The last gear of a robot's wrist turns the tool flange with up to 20 N·m, in both directions and in grease. It sits on a steel seat of 55.58 mm with a 50 mm bore inside, and is driven at 4 to 1 by an 18-tooth, module 1 pinion on a parallel axis 45 mm away. Taking the housing's floor as datum, the seat runs from 1 to 7 mm above it and a loose toothed ring begins at 7 mm, which a spring on the flange turns against the pinion's other flanks with 10 N·m; the hose passage through the flange leaves no room for screws or a key. Output is 1,500 robots a year with one gear each.

Four times 18 gives 72 teeth, which suits the 45 mm centres at module 1. The width is 6 mm, all that the seat offers. In one direction the loose ring's spring adds its 10 N·m to the peak, so the tooth force is 30 / 0.036 = 833 N; with a form factor of 0.43 the root stress is 833 / (6 × 0.43) = 323 MPa. I use 16MnCr5, turned from hollow bar, hobbed and case-hardened.

With no room for a key, the gear is shrunk on. A master pinion sets its teeth to the loose ring's as it goes on hot, for it can't be turned afterwards. Its ground bore is 55.5 mm, 0.08 mm under the seat. With the thin seat yielding a little, the pressure is about 21 MPa. The bore's lead-ins leave 5 mm of contact, so at friction of 0.12 the joint holds 0.12 × 21 × π × 55.5² / 2 × 5 ≈ 61 N·m, twice the 30 N·m of peak and spring together.

There are 7 mm of steel between bore and tooth root, so the hoop stress stays near 100 MPa. The teeth are cut 0.08 mm thin to leave play for runout and hardening; the loose ring beside them takes that play up.

The part in FreeCAD (millimetres):

```python
"""Ring gear. Its end at z = 0 lies 1 mm above the housing's floor, and z points away from that floor."""

import math
import FreeCAD as App
import Part
from FreeCAD import Vector

LEAD_IN = 0.5


def polar(r, angle):
    return Vector(r * math.cos(math.radians(angle)), r * math.sin(math.radians(angle)), 0)


MODULE = 1
BACKLASH = 0.08
FLANGE_GEAR_FACE = 6
FLANGE_TEETH = (18, 72)


def gear_tip(teeth):
    return MODULE * (teeth + 2)


RING_BORE = 55.5


def involute_teeth(teeth):
    """The outline of a spur gear of 20 degrees, with a tooth on +x."""
    pitch, alpha = MODULE * teeth / 2, math.radians(20)
    base, root, tip = pitch * math.cos(alpha), pitch - 1.25 * MODULE, pitch + MODULE + 0.1
    foot = max(base, root)

    def half(r):
        a = math.acos(min(base / r, 1))
        return math.degrees((math.pi * MODULE / 2 - BACKLASH) / (2 * pitch) + math.tan(alpha) - alpha - math.tan(a) + a)

    edges = []
    for k in range(teeth):
        angle = 360 * k / teeth
        flanks = []
        for hand in (-1, 1):
            flank = [Part.Arc(*(polar(r, angle + hand * half(r)) for r in (foot, (foot + tip) / 2, tip))).toShape()]
            if foot > root:
                flank = [Part.makeLine(polar(root, angle + hand * half(foot)), polar(foot, angle + hand * half(foot)))] + flank
            flanks.append(flank)
        # Up one flank, over the tip, down the other flank and along the root to the next tooth
        edges += flanks[0]
        edges.append(Part.makeLine(polar(tip, angle - half(tip)), polar(tip, angle + half(tip))))
        edges += flanks[1][::-1]
        edges.append(Part.makeLine(polar(root, angle + half(foot)), polar(root, angle + 360 / teeth - half(foot))))
    return Part.Face(Part.Wire(edges))


# Turned blank, with a lead-in on every corner
blank = Part.makeCylinder(gear_tip(FLANGE_TEETH[1]) / 2, FLANGE_GEAR_FACE)
blank = blank.cut(Part.makeCylinder(RING_BORE / 2, FLANGE_GEAR_FACE))
blank = blank.makeChamfer(LEAD_IN, [e for e in blank.Edges if isinstance(e.Curve, Part.Circle)])

# Half a tooth pitch round, so that the blank's seam falls in a gap and splits no tooth
blank = blank.rotated(Vector(0, 0, 0), Vector(0, 0, 1), 180 / FLANGE_TEETH[1])

# The teeth run 1 mm past both ends of the blank
teeth = involute_teeth(FLANGE_TEETH[1]).translated(Vector(0, 0, -1)).extrude(Vector(0, 0, FLANGE_GEAR_FACE + 2))

result = blank.common(teeth)
Part.show(result)
```
